This is the outer half of a drone arm's fold joint, 720 a year. Datum: the butt face on the arm's axis, x outboard, y towards the hinge pin.

- Inner half: 36 mm butt face; slot 12 mm wide, 14 deep; upright 5 mm pin at (−7.5, 12). The arm folds 112° towards +y, onto a stop 5 mm from the pin's axis.
- A 6 mm elastic rod in the slot, 7.7 mm from the pin at 202° from +x, should hold the arm straight and folded.
- A sliding lock sleeve pulls on a 45° shoulder, 36 to 34 mm diameter from x = 4 to 5. It seals on a 1.5 mm O-ring at x = 7 to 9, and slides on over 34 mm.
- Arm tube: 30 mm outside, from x = 13.
- Cable bush: 17 mm, at y = −3.5.

Thrust is 118 N upwards at x = 348. Folded, the arm may be pushed with 50 N, 355 mm from the pin.

The folded push decides the alloy: 50 × 355 / 6.5 = 2.7 kN on about 35 mm² of stop, or 78 MPa on a small edge that is hit often. I take 7075, turned and then milled.

The tongue is 11.9 mm thick in the 12 mm slot, with a 6 mm knuckle radius and a 5.03 mm bore that turns on the pin. Its back is a flat 5 mm from the pin, which meets the stop. Two round notches of 6 mm diameter, one at the end of that flat, catch the elastic rod in the straight and folded positions.

The tube socket is 28 mm deep and 30.3 mm in bore, which leaves room for adhesive. Its 1.85 mm wall sees 118 × 335 / 1,425 = 28 MPa. Two countersunk rivet holes sit at the sides, where thrust bends the socket least, and their heads lie flush so the sleeve can pass.

CAD program (CadQuery, mm):

```python
"""Hinge tongue."""

import math
import cadquery as cq

EDGE = 0.5  # lead-in chamfer


def sin(degrees):
    return math.sin(math.radians(degrees))


def cos(degrees):
    return math.cos(math.radians(degrees))


def polar(r, degrees, about=(0, 0)):
    return (about[0] + r * cos(degrees), about[1] + r * sin(degrees))


FOLD = 112  # degrees that an arm folds; any further its pod would meet the next arm's fork
TUBE_SEAT = 30.3
SOCKET_D, HINGE_D = 34, 36
WAY = (-3.5, 0)
WAY_D = 17
TONGUE_END, TONGUE_FLOOR, TONGUE_RIVET_AT = 41, 13, 27
RIVET_HOLE = 3.3
RIVET_HEAD = 6
RIVET_SUNK = 0.3
RIVET_GRIP = 2.9
PIVOT = (-7.5, 12)
KNUCKLE_R = 6
PIVOT_RUN = 5.03
TONGUE_T = 11.9
BACK, BACK_END = 5, 1  # the flat of the tongue's back, from the pivot; folded, it lies on the bevel of the slot's floor, 35 mm2 at 6.5 from the pivot
DETENT_D = 6
NOTCH = polar(BACK + DETENT_D / 2, FOLD + 90, PIVOT)
CONE_AT, SEAL_AT, SEAL_W, SEAL_FLOOR = 4, 7, 2, 31.8  # the O-ring, squeezed 20% by the sleeve's lip, brakes it against shaking loose; the thread passes clear of it
TONGUE_TIP = PIVOT[0] - KNUCKLE_R
TONGUE_OUT = [(HINGE_D / 2, TONGUE_TIP), (HINGE_D / 2, CONE_AT), (SOCKET_D / 2, CONE_AT + 1), (SOCKET_D / 2, SEAL_AT), (SEAL_FLOOR / 2, SEAL_AT), (SEAL_FLOOR / 2, SEAL_AT + SEAL_W), (SOCKET_D / 2, SEAL_AT + SEAL_W),
              (SOCKET_D / 2, TONGUE_END - EDGE), (SOCKET_D / 2 - EDGE, TONGUE_END)]
TONGUE_IN = [(0, TONGUE_TIP), (0, TONGUE_FLOOR), (TUBE_SEAT / 2, TONGUE_FLOOR), (TUBE_SEAT / 2, TONGUE_END - EDGE), (TUBE_SEAT / 2 + EDGE, TONGUE_END)]


def rivet_holes(x):
    """Countersunk holes on both sides of a socket, open to the outside."""
    seat = SOCKET_D / 2 - RIVET_SUNK
    sink = (RIVET_HEAD - RIVET_HOLE) / 2 / math.tan(math.radians(118 / 2))
    hole = (
        cq.Workplane("XY")
        .polyline([
            (0, seat - 2 * RIVET_GRIP),
            (RIVET_HOLE / 2, seat - 2 * RIVET_GRIP),
            (RIVET_HOLE / 2, seat - sink),
            (RIVET_HEAD / 2, seat),
            (RIVET_HEAD / 2, HINGE_D / 2),
            (0, HINGE_D / 2),
        ])
        .close()
        .revolve(360, (0, 0), (0, 1))
        .translate((x, 0, 0))
    )
    return hole.mirror("XZ", union=True)


# all before the butt face but the knuckle
knuckle = (
    cq.Workplane("XY")
    .center(0, PIVOT[1])
    .slot2D(-2 * PIVOT[0] + 2 * KNUCKLE_R, 2 * KNUCKLE_R)
    .extrude(TONGUE_T / 2, both=True)
)
front = (
    cq.Workplane("XY")
    .box(HINGE_D, 2 * HINGE_D, 2 * HINGE_D)
    .translate((-HINGE_D / 2, 0, 0))
    .cut(knuckle)
)

way = cq.Workplane("YZ").center(*WAY).circle(WAY_D / 2).extrude(TONGUE_FLOOR)

# the flat back, whose end is the notch of the folded arm, and the notch of the straight one
back = (
    cq.Workplane("XY")
    .center((PIVOT[0] + BACK_END) / 2, PIVOT[1] + BACK + DETENT_D / 2)
    .slot2D(BACK_END - PIVOT[0] + DETENT_D, DETENT_D)
    .extrude(HINGE_D, both=True)
)
notch = cq.Workplane("XY").center(*NOTCH).circle(DETENT_D / 2).extrude(HINGE_D, both=True)

pivot = cq.Workplane("XY").center(*PIVOT).circle(PIVOT_RUN / 2).extrude(HINGE_D, both=True)

tongue = (
    cq.Workplane("XY")
    .polyline([(a, r) for r, a in [*TONGUE_OUT, *reversed(TONGUE_IN)]])
    .close()
    .revolve(360, (0, 0), (1, 0))
    .cut(front)
    .cut(way)
    .cut(back)
    .cut(notch)
    .cut(pivot)
    .cut(rivet_holes(TONGUE_RIVET_AT))
)

result = tongue
```
